On top of a small drone, a sensing head looks for walls on four sides; this is its upper half. Datum: the head's centre, on the seam between the halves. The lower half has 1.1 mm walls and measures 27.7 mm (x) by 24.4 mm (y) at the seam, without the raised rims, 0.6 mm high, on its front and rear faces (±y), which this half must continue. Four 3 mm infrared emitters lie on the seam, looking along ±x and ±y, with their tips at the outer faces; their 0.5 mm legs run down to the board 6.8 mm behind the tips. A receiver with a 5.3 mm dome looks up on the vertical axis; its 6.1 mm flange has its top at z 8.5, and its legs run down to a circuit board whose upper face is at z −4.2. Four 0.5 mm header pins stand 1 mm above that face, at y 2.9 and x −1.6, 0.4, 2.4 and 4.4. Light from the emitters must not reach the receiver inside the head. Two 1.4 mm screws come up through the board at (5.3, −4.6) and (−5.3, 4.6). Quantity: 200,000 a year.

Stray light is the main problem: an emitter that shines on the receiver inside the head looks like a wall. The part is therefore black ABS, and a shroud, its walls 1.1 mm thick at the board, reaches from the roof to within 0.05 mm of the board. At the board it is 10.4 × 7.4 mm inside, which encloses the receiver's legs and the header's pins and still passes between the emitters.

The shell is 9.7 mm high with 1.1 mm walls. Half-round openings of 3.1 mm at the seam close over the emitters, so no lamp has to be threaded through a hole. The dome passes a 5.5 mm hole in the roof.

Two bosses press on the board and take the screws, so the same screws clamp board and halves. Four ribs reach 1.6 mm past the seam, behind the lower walls, and keep the halves level. The front and rear faces have raised rims, each formed by a slide in the mould.

CAD program (FreeCAD, mm):

```python
"""Head top. A black shroud reaches from the roof down to the board, and shuts the receiver off from the emitters"""

import math
import FreeCAD as App
import Part
from FreeCAD import Vector

WALL = 0.9
STOUT_WALL = 1.1
DRAFT = 1
SEAM_PLAY, SEAM_TAB_H = 0.05, 1.6  # ribs in one half of a case stand proud of its seam, and lie behind the other half's wall
BOSS = 3.5
SMALL_PILOT = 1.1
BOARD_T = 0.8
HEAD_W, HEAD_L, HEAD_H, HEAD_R = 27.7, 24.4, 19.4, 4.8
HEAD_RIM = 1.7
HEAD_RIM_H = 0.6
EYE_D = 5.6
DOME_D = 5.3
HEAD_SCREWS = ((5.3, -4.6), (-5.3, 4.6))
SENSOR_Z = -5
EMITTER_D = 3
SHROUD_W, SHROUD_L = 10.4, 7.4  # inside the wall that keeps the emitters' light from the receiver


def lean(height, angle=DRAFT):
    return abs(height) * math.tan(math.radians(angle))


def pin(x, y, root, tip, d, draft=0.5):
    """A boss, peg or core pin along z: d across at its tip, and wider toward its root."""
    base, way = Vector(x, y, tip), Vector(0, 0, root - tip)
    if not draft:
        return Part.makeCylinder(d / 2, abs(root - tip), base, way)
    return Part.makeCone(d / 2, d / 2 + lean(root - tip, draft), abs(root - tip), base, way)


def funnel(x, y, z, way, d, size=0.3):
    """The lead-in at the mouth z of a hole that runs on along way."""
    return Part.makeCone(d / 2 + size, d / 2 - 0.1, size + 0.1, Vector(x, y, z), Vector(0, 0, way))


def rounded_rectangle(x, y, z, w, l, r):
    """A closed wire, w by l, with corners r."""
    corners = ((1, 1), (-1, 1), (-1, -1), (1, -1))
    arcs = [
        Part.makeCircle(r, Vector(x + sx * (w / 2 - r), y + sy * (l / 2 - r), z), Vector(0, 0, 1), 90 * i, 90 * i + 90)
        for i, (sx, sy) in enumerate(corners)
    ]
    edges = []
    for i, arc in enumerate(arcs):
        edges += [Part.makeLine(arcs[i - 1].Vertexes[-1].Point, arc.Vertexes[0].Point), arc]
    return Part.Wire(edges)


def slab(x, y, root, tip, w, l, r=0, draft=0.5):
    """A rib, pad or pocket along z: w by l at its tip, with corners r there, and wider toward its root."""
    more = lean(root - tip, draft)
    if r:
        return Part.makeLoft([
            rounded_rectangle(x, y, root, w + 2 * more, l + 2 * more, r + more),
            rounded_rectangle(x, y, tip, w, l, r),
        ], True, True)
    # a wedge narrows along its own y
    block = Part.makeWedge(
        -w / 2 - more, 0, -l / 2 - more, -l / 2, -w / 2,
        w / 2 + more, abs(tip - root), l / 2 + more, l / 2, w / 2,
    )
    block.Placement = App.Placement(Vector(x, y, root), App.Rotation(Vector(1, 0, 0), 90 if tip > root else -90))
    return block


def seam_ribs(form, wall, root, places):
    """Ribs on the walls of one half of a case. They stand proud of its seam on z = 0, and lie behind the other half's walls. form gives a half by its side and an inset"""
    side = math.copysign(1, root)
    room = form(side, WALL / 2).fuse(form(-side, wall + SEAM_PLAY))
    return [
        slab(x, y, root, -side * SEAM_TAB_H, *((3, STOUT_WALL) if abs(x) > abs(y) else (STOUT_WALL, 3))).common(room)
        for x, y in places
    ]


EMITTERS = [(0, HEAD_W / 2), (90, HEAD_L / 2), (180, HEAD_W / 2), (270, HEAD_L / 2)]  # the way each looks, and its tip's reach


def head_outline(inset):
    """The head as seen from the front, drawn out along y; it narrows from its seam, up and down."""
    half, high = HEAD_W / 2 - inset, HEAD_H / 2 - inset
    points = [Vector(s * (half - lean(z)), -HEAD_L, s * z) for s in (1, -1) for z in (-high, 0, high)]
    outline = Part.Face(Part.makePolygon(points + points[:1])).extrude(Vector(0, 2 * HEAD_L, 0))
    corners = [e for e in outline.Edges if abs(e.CenterOfMass.y) < 1 and abs(e.CenterOfMass.z) > 1]
    return outline.makeFillet(HEAD_R - inset, corners)


def head_form(side, inset):
    return head_outline(inset).common(
        slab(0, 0, 0, side * HEAD_H / 2, 2 * HEAD_W, HEAD_L - 2 * (inset + lean(HEAD_H / 2)), 0, DRAFT)
    )


def eyes(d, start, end):
    """Rounds on the four emitters' axes, from start to end beyond the head's faces."""
    return [
        Part.makeCylinder(d / 2, end - start, Vector(reach + start, 0, 0), Vector(1, 0, 0)).rotated(Vector(0, 0, 0), Vector(0, 0, 1), angle)
        for angle, reach in EMITTERS
    ]


def head_half(side):
    # the raised rim round the front and rear faces
    rims = head_outline(0.4).cut(head_outline(HEAD_RIM))
    rims = rims.fuse(eyes(EYE_D, -0.5, 0.4)[1::2])
    rims = rims.common(slab(0, 0, 0, side * HEAD_H / 2, 2 * HEAD_W, HEAD_L + 2 * (HEAD_RIM_H - lean(HEAD_H / 2)), 0, DRAFT))
    half = head_form(side, 0).fuse(rims).removeSplitter()
    half = half.cut([head_form(side, STOUT_WALL), *eyes(EMITTER_D + 0.1, -2, 1), *eyes(EYE_D - 1.8, -0.02, 1)[1::2]])
    return half.removeSplitter()


board_top, roof = SENSOR_Z + BOARD_T, HEAD_H / 2 - STOUT_WALL
narrow = 2 * lean(roof - board_top, 0.5)

top = head_half(1).fuse(slab(0, 0, roof + 0.1, board_top + 0.05, SHROUD_W + 2 * STOUT_WALL, SHROUD_L + 2 * STOUT_WALL, 2))
top = top.removeSplitter()
top = top.cut(slab(0, 0, board_top, roof, SHROUD_W - narrow, SHROUD_L - narrow, 0.9))
top = top.fuse([pin(x, y, HEAD_H / 2 - 0.5, board_top, BOSS - 0.2) for x, y in HEAD_SCREWS]).removeSplitter()
top = top.fuse(seam_ribs(head_form, STOUT_WALL, HEAD_H / 2, [(s * x, s * y) for s in (-1, 1) for x, y in ((HEAD_W / 2 - 0.9, 6), (-6, HEAD_L / 2 - 0.9))]))
top = top.removeSplitter()
top = top.cut([pin(x, y, board_top - 1, board_top + 6, SMALL_PILOT, 0) for x, y in HEAD_SCREWS])
top = top.cut([funnel(x, y, board_top, 1, SMALL_PILOT) for x, y in HEAD_SCREWS])
top = top.cut(pin(0, 0, HEAD_H / 2 - 2, HEAD_H, DOME_D + 0.2, 0))

result = top.removeSplitter()
Part.show(result)
```
